The sliding half of a lopper's handle carries the grip and runs on two bearings. From its front end, a bushing fills the first 14 mm; it has a ring groove 10 mm in and must stay fixed to the tube.

The rear bearing is a 24.1 mm plastic sleeve on a 22.12 mm inner tube and needs about 0.3 mm of play. At full reach this sleeve lies from 61 to 80 mm, and the tube must stop there against a 300 N pull. Pushed home, the mechanism inside reaches 419 mm. It goes in at the front end, before the bushing, and is up to 24.4 mm across. The hand presses sideways with 200 N at 363 mm. Low mass matters, since this half is held at arm's length, and rain is normal. 120,000 a year.

Bending peaks over the rear bearing: 200 N × 293 mm = 58.5 N m. A steel tube 26 × 0.8 mm takes it at about 150 MPa, well under the 355 MPa of S355, and weighs only 0.21 kg. Its 24.4 mm bore gives the sleeve its 0.3 mm of play. At 420 mm it just covers the mechanism when pushed home.

The stop is a bead rolled 0.6 mm deep, 59 mm from the front. It narrows the bore to 23.2 mm, which catches the 24.1 mm sleeve and clears the inner tube. It is rolled once the mechanism is inside, because nothing 24.4 mm across would pass it. The bead's root concentrates stress and may come near yield, so it needs a bending test.

Two dimples, 10 mm from the front, enter the bushing's groove and hold it. The tube is sawn and powder coated outside before these are formed.

CAD program (OpenSCAD, mm):

```openscad
// Outer tube.

$fn = 96;

OUTER_D = 26;
OUTER_WALL = 0.8;
OUTER_L = 420;
OUTER_BORE = OUTER_D - 2 * OUTER_WALL;

BEAD_AT = 59;
BEAD_R = 3.5;
BEAD_DEPTH = 0.6;
BEAD_BLEND = 2;
BEAD_STEPS = 8;  // segments in each arc of the bead

// two, 60 degrees apart, hold the bushing
DIMPLE_AT = 10;
DIMPLE_R = 1;
DIMPLE_DEPTH = 0.4;
DIMPLE_SPREAD = 60;
DIMPLE_FN = 48;

BEAD_CENTRE = OUTER_D / 2 + BEAD_R - BEAD_DEPTH;

// Points of an arc from angle a to angle b, without its last point.
function arc(centre, r, a, b) = [
    for (i = [0 : BEAD_STEPS - 1])
        let (t = a + (b - a) * i / BEAD_STEPS)
        centre + r * [cos(t), sin(t)]
];

// Bead of radius r and its blends, upwards, where it meets the wall line at x.
function bead_points(x, r) =
    let (
        dx = BEAD_CENTRE - x + BEAD_BLEND,
        dz = sqrt(pow(r + BEAD_BLEND, 2) - pow(dx, 2)),
        a = atan2(dz, dx)
    )
    concat(
        arc([x - BEAD_BLEND, BEAD_AT - dz], BEAD_BLEND, 0, a),
        arc([BEAD_CENTRE, BEAD_AT], r, 180 + a, 180 - a),
        arc([x - BEAD_BLEND, BEAD_AT + dz], BEAD_BLEND, -a, 0),
        [[x, BEAD_AT + dz]]
    );

function reversed(points) = [for (i = [len(points) - 1 : -1 : 0]) points[i]];

outside = bead_points(OUTER_D / 2, BEAD_R);
inside = bead_points(OUTER_BORE / 2, BEAD_R + OUTER_WALL);

module wall() {
    rotate_extrude()
        polygon(concat(
            [[OUTER_BORE / 2, 0], [OUTER_D / 2, 0]],
            outside,
            [[OUTER_D / 2, OUTER_L], [OUTER_BORE / 2, OUTER_L]],
            reversed(inside)
        ));
}

module core() {
    cylinder(d = OUTER_D - OUTER_WALL, h = OUTER_L);
}

module dimple_spheres(r) {
    for (side = [-1, 1])
        rotate([0, 0, 180 + side * DIMPLE_SPREAD / 2])
            translate([OUTER_D / 2 + DIMPLE_R - DIMPLE_DEPTH, 0, DIMPLE_AT])
                sphere(r = r, $fn = DIMPLE_FN);
}

difference() {
    union() {
        wall();
        intersection() {
            dimple_spheres(DIMPLE_R + OUTER_WALL);
            core();
        }
    }
    dimple_spheres(DIMPLE_R);
}
```
